Downstream of an ejector's drive nozzle, a jet must draw air in three successive stages. This part guides it. Datum: the shoulder of the surrounding sleeve, lengths downstream.

- Jet: 1.9 mm across at -2.5, in a 7 mm bore that ends at 2. Beyond it the sleeve's bore is 13.5 mm, up to its end at 47.5.
- Suction windows, in opposite pairs: at 4.5, 18 and 34.5.
- Two rubber collars, 2 mm long, with a 9.5 mm bore and two flats 8 mm apart, must sit at 8.2 and 25. They part the stages, and their tongues must stay over the last two pairs of windows.
- A bayonet slot 2.5 mm wide lies at 44.9, its closed end in line with one row of windows. Pulling this part must draw the sleeve out for cleaning.
- A retaining ring with a 12 mm opening slides over the free end and presses toward the sleeve's end, in a 19 mm bore.
- 3,000 a year; dusty air.

Alignment comes first, so all three nozzles are one piece. Four ribs, 6.8 mm across, centre its inlet in the jet's 7 mm bore. From the first throat of 3.3 mm to those of 5 and 7.5 mm, the area grows about 2.3 times at each step, for the air that joins there. Gaps of 3.5 and 3.7 mm let that air in, bridged by fins 1.6 mm thick.

Discs of 11.5 mm hold the rubber collars, and flats on the necks keep their tongues over the windows. A 2.2 mm key locks in the bayonet, and a 17.8 mm flange takes the retaining ring. The free end is 11.8 mm across, so the ring passes over it.

I mould it in acetal, parted along the fins. The bore widens both ways from the first throat, so two pins that meet there can be drawn.

The part in build123d (millimetres):

```python
"""Nozzle string. Three nozzles in one piece; two fins bridge the suction gaps, and a key locks it in the sleeve's bayonet."""

from math import radians, tan
from build123d import *

DRAFT = 0.6
LEAD_IN = 0.5
SLEEVE_L = 47.5
SLEEVE_D = 16.5
KEY_D = 2.2
KEY_AT = 44.9
STAGES = [(-1, 19.5, 3.3, 3.8), (23, 39.5, 5, 6), (43.2, 77, 7.5, 9.6)]  # from, to, throat, mouth
BELL_D, MIXER_END, GUIDE_D, GUIDE_L = 4.3, 8, 6.8, 2.5  # the first nozzle's inlet and mixing length, and the ribs that centre it on the jet
STRING_WALL, STRING_PLUG_D, STRING_FLANGE_D, STRING_FLANGE_T, FIN_T = 1.1, 13.3, 17.8, 2, 1.6
DISCS, DISC_D, DISC_T, DISC_CONE = [6.2, 23], 11.5, 2, 1.7  # a collar stretches by a quarter over them
COLLAR_BORE, COLLAR_FLATS, COLLAR_D, COLLAR_L = 9.5, 8, 14.1, 2
ON_END = (Align.CENTER, Align.CENTER, Align.MIN)


def half_section(points):
    """The outline (radius, height) of a piece that is round about z."""
    with BuildSketch(Plane.XZ) as sketch:
        with BuildLine():
            Polyline(*points, close=True)
        make_face()
    return sketch.sketch


def lean(length, angle=DRAFT):
    return length * tan(radians(angle))


def string_bore():
    """The way of the jet through the three nozzles: bell mouth, mixing length, and from there wider all along."""
    (start, end, throat, mouth), *later = STAGES
    with BuildPart() as bore:
        revolve(half_section([(0, start), (BELL_D / 2, start), (throat / 2 + lean(MIXER_END), 0), (throat / 2, MIXER_END), (mouth / 2, end),
                              *[p for a, b, d0, d1 in later for p in ((d0 / 2, a), (d1 / 2, b))], (0, later[-1][1])]), Axis.Z)
    return bore.part


def collar_seat():
    """The neck that a flap's collar grips; its two flats keep the tongues over the sleeve's windows."""
    with BuildSketch() as neck:
        Circle(COLLAR_BORE / 2)
        Rectangle(COLLAR_D, COLLAR_FLATS, mode=Mode.INTERSECT)
    return neck.sketch


plug, disc = STRING_PLUG_D / 2, DISC_D / 2
with BuildPart() as string:
    for start, end, throat, mouth in STAGES:
        revolve(half_section([(0, start), (throat / 2 + STRING_WALL, start), (mouth / 2 + STRING_WALL, end), (0, end)]), Axis.Z)
    inlet, guide = STAGES[0][0], GUIDE_D / 2
    for plane in (Plane.XZ, Plane.YZ):
        with BuildSketch(plane):
            Polygon((LEAD_IN - guide, inlet), (guide - LEAD_IN, inlet), (guide, inlet + 1), (guide, inlet + GUIDE_L), (-guide, inlet + GUIDE_L),
                    (-guide, inlet + 1), align=None)
        extrude(amount=STRING_WALL / 2, both=True)
    for at, (start, *_) in zip(DISCS, STAGES[1:]):
        neck, lip = at + DISC_T, at + DISC_T + COLLAR_L + 0.4
        revolve(half_section([(0, at), (disc - DISC_CONE, at), (disc, at + DISC_CONE), (disc, neck), (0, neck)]), Axis.Z)
        extrude(Plane.XY.offset(neck) * collar_seat(), lip - neck)
        with Locations((0, 0, lip)):
            Cylinder(disc, 1, align=ON_END)
        with BuildSketch(Plane.XZ), Locations((0, lip + LEAD_IN)):
            Rectangle(DISC_D - 0.4, start + DISC_CONE - lip - LEAD_IN, align=(Align.CENTER, Align.MIN))
        extrude(amount=FIN_T / 2, both=True)
    revolve(half_section([(0, STAGES[2][0]), (plug - LEAD_IN, STAGES[2][0]), (plug, STAGES[2][0] + LEAD_IN), (plug, SLEEVE_L),
                          (STRING_FLANGE_D / 2, SLEEVE_L), (STRING_FLANGE_D / 2, SLEEVE_L + STRING_FLANGE_T), (0, SLEEVE_L + STRING_FLANGE_T)]), Axis.Z)
    with BuildSketch(Plane.XZ), Locations((0, KEY_AT)):
        Circle(KEY_D / 2)
    extrude(amount=-SLEEVE_D / 2)
    add(string_bore(), mode=Mode.SUBTRACT)

result = string.part
```
